- Closes the back of a gimbal motor and hides its driver board and the lead that comes from a hollow arm.
- Datum: the housing's round back face, outward positive; x from the motor axis toward the arm.
- Housing: 53.4 mm across. Its neck, 33 mm wide, runs to x = 47; the neck's back lies at −6 and has a cable trough 15 mm wide from x = 27.6 to 44.5.
- Board: 34.4 mm across, its outer face at 4.0. Parts reach 5.6 out to radius 16; a wire loop within radius 9 reaches 7.2.
- The lead rises from the trough at x = 30 to the board's edge.
- M2.5 threads on radius 21.5, at 60, 180 and 300° from x, begin at −2 behind clearance holes.
- Knocks and a resting hand; dry weather. Must come off for service.
- Needed: 24,000 a year.

The cap has to cover two levels: the round back, and the neck 6 mm lower. It is one PC-ABS moulding with 1.5 mm walls, a dome with a tail, and its parting line steps from the dome's rim to the tail's.

The dome follows what lies under it. It rises gently over the board and steps up to a raised disc, about 27 mm across, only where the wires loop. There it is 9.7 mm high outside and leaves about 8 mm inside. A flat cap of that height would be bulkier at the edge for nothing.

The tail is 19 mm wide, so it spans the trough inside its walls. It slopes down to the arm and ends at x = 46.4, just short of the neck's end.

Three posts stand on the housing's back face, so the screws press on solid plastic and don't bend the dome. They are 7.2 mm thick at the foot, which leaves 0.6 mm to the board. The screw heads sit in deep counterbores, on 2.7 mm of plastic.

The model, in CadQuery:

```python
"""Motor cap. The housing's round back face, the brief's datum, lies at z = -23 here, and outward is -z."""

import math
import cadquery as cq

DRAFT = 1
MOUNT_R = 21.5
HOUSING_R = 26.7
HOUSING_L = 23
NECK_END = 47
NECK_BACK = -17
CAP_SCREWS = (60, 180, 300)
CAP_WALL, CAP_SEAT, TAIL_HALF = 1.5, -25.7, 9.5
CAP_PROFILE = [(26.4, -23), (26, -26.2), (25.2, -27.4), (23.6, -28.2), (14.6, -30.8), (13.6, -32.2), (12.8, -32.5), (0, -32.7)]


def polar(r, angle):
    return (r * math.cos(math.radians(angle)), r * math.sin(math.radians(angle)))


def level(z):
    return cq.Workplane("XY", origin=(0, 0, z))


def cap_form(t):
    """Dome and tail of the cap, t under the skin; a room runs past the open side."""
    dome = [(r - t * (i < 3) - 0.3 * t * (2 < i < 7), z + t * (0, 0.3, 0.6, 1, 1, 1, 1, 1)[i]) for i, (r, z) in enumerate(CAP_PROFILE)]
    half, end, past = TAIL_HALF - t, NECK_END - 0.6 - t, 0.5 * bool(t)
    plan = (
        cq.Sketch()
        .polygon([(14, -half - 7), (26, -half), (end, -half), (end, half), (26, half), (14, half + 7), (14, -half - 7)])
        .vertices(">>X[1]")
        .fillet(9)
        .reset()
        .vertices(">X")
        .fillet(3.2 - t)
        .reset()
    )
    side = (
        cq.Workplane("XZ")
        .polyline([(12, -10), (12, -29 + t), (21, -28.6 + t), (48, -19.2 + t), (48, -10)])
        .close()
        .extrude(20, both=True)
    )
    housing = level(-HOUSING_L + past).circle(HOUSING_R + 0.2 - past).extrude(10)
    tail = level(NECK_BACK + past).placeSketch(plan).extrude(-13, taper=2).intersect(side).cut(housing)
    return (
        cq.Workplane("XZ")
        .polyline([(0, -HOUSING_L + past), (dome[0][0], -HOUSING_L + past), *dome[1:]])
        .close()
        .revolve(360, (0, 0, 0), (0, 1, 0))
        .union(tail)
    )


spots = [polar(MOUNT_R, a) for a in CAP_SCREWS]
posts = level(-HOUSING_L).pushPoints(spots).circle(7.2 / 2).extrude(-8, taper=-DRAFT)
head_pockets = level(-31).pushPoints(spots).circle(5.1 / 2).extrude(31 + CAP_SEAT, taper=DRAFT)
screw_holes = level(-HOUSING_L).pushPoints(spots).circle(2.8 / 2).extrude(-3)

cap = (
    cap_form(0)
    .cut(cap_form(CAP_WALL).cut(posts))
    .cut(head_pockets)
    .cut(screw_holes)
)

result = cap
```
